Along the front of a machine a panel has to keep hands and sleeves off a moving chain, while the pins riding on top stay in view. Datum is the lower left corner of the frame's top rail, 780 mm wide and 40 mm high, which has ten M4 threads in its 4 mm wall at height 18 mm, evenly spaced from x 20 to 760. The tops of the pin holders pass at 159.5 mm. Side panels 3 mm thick, 154 mm high, lie against the frame and join this one at its ends; the right one runs straight up to 52 mm, then leans out at 45 degrees by 25 mm and rises straight again. People may push the top edge with 100 N, and one panel is needed a year.

The panel reaches 154 mm, 5.5 mm below the holders' tops, so it covers the chain from the front and leaves the pins in sight. Alone it does not keep hands and sleeves off: nothing on it stops them above its edge, and the holders pass only about 35 mm behind it. So it has four M4 threads at a height of 144 mm, which hold a screwed-on cover of 5 mm clear polycarbonate over the chain. The cover is asked of the guards' designer, with its underside at 200 mm and a lip along the outside of this panel and both side panels reaching down to 134 mm, 20 mm below their edges. The lip needs 6 mm holes, since the plastic grows with warmth, and M4 x 10 screws with 1 mm washers. The side panels' designer is asked for M4 threads at the same height, at most 250 mm apart. The rating plate on this panel's face reaches up to 147.5 mm, and has to be stuck on 20 mm lower to clear the lip. The pins are loaded and unloaded by grippers that reach down to the holders from above, so the cover needs an opening at each of these two stations, and each opening needs a guard of its own, since a hand could reach the chain through it. These guards are asked of the same designer, and the chain must not run until the cover and both guards are on.

It overlaps the ends of both side panels, from x -3 on the left to 783 on the right. There its edge follows the neighbour's outline, stepping out at 45 degrees to 808 mm. The corners can then be welded along their whole height, and this panel itself stays flat, with no bends.

A push of 100 N acts 114 mm above the rail. On a strip 200 mm wide, 3 mm of steel sees 11,400 / (200 x 3² / 6) = 38 MPa, and the welded corners help further. The same push on the cover's top, at 205 mm, acts 165 mm above the rail and gives 16,500 / 300 = 55 MPa, still far below the 235 MPa at which the steel yields.

Ten 4.5 mm holes match the frame's threads. The blank is cut by laser from S235, which welds well, and powder coated after welding, with the cover's four threads plugged.

CAD program (FreeCAD, mm):

```python
"""Front rim, drawn lying flat: x runs along the rail, y up from its lower edge, z out from the frame."""

import FreeCAD as App
import Part
from FreeCAD import Vector

CLEARANCE = {3: 3.4, 4: 4.5, 5: 5.5, 6: 6.6, 8: 9.0, 12: 13.5}
WIDTH = 780
TUBE = 40
HALF = TUBE / 2
FRAME_Z, LEG = 150, 780
SILL_Z = FRAME_Z + TUBE
RAIL_Z = SILL_Z + LEG
RIM_T = 3
RIM_H = 154
FLARE = 25
FLARE_Z = 52
RIM_SCREW_Z = RAIL_Z + 18
FRONT_SCREWS = [HALF + (WIDTH - TUBE) * k / 9 for k in range(10)]
COVER_SCREWS, COVER_SCREW_Y = FRONT_SCREWS[::3], RIM_H - 10  # M4 threads for the lip of the clear cover


def drilled(d, spots, depth):
    return [Part.makeCylinder(d / 2, depth, Vector(*at)) for at in spots]


def clear(m, spots, depth):
    return drilled(CLEARANCE[m], spots, depth)


def plate(corners, thickness, holes):
    points = [Vector(x, y, 0) for x, y in corners]
    face = Part.Face(Part.makePolygon(points + points[:1]))
    return face.extrude(Vector(0, 0, thickness)).cut(holes)


side = WIDTH + RIM_T
corners = [(-RIM_T, 0), (side, 0), (side, FLARE_Z), (side + FLARE, FLARE_Z + FLARE), (side + FLARE, RIM_H), (-RIM_T, RIM_H)]

result = plate(corners, RIM_T, clear(4, [(x, RIM_SCREW_Z - RAIL_Z, 0) for x in FRONT_SCREWS], RIM_T)
               + drilled(4, [(x, COVER_SCREW_Y, 0) for x in COVER_SCREWS], RIM_T))
Part.show(result)
```
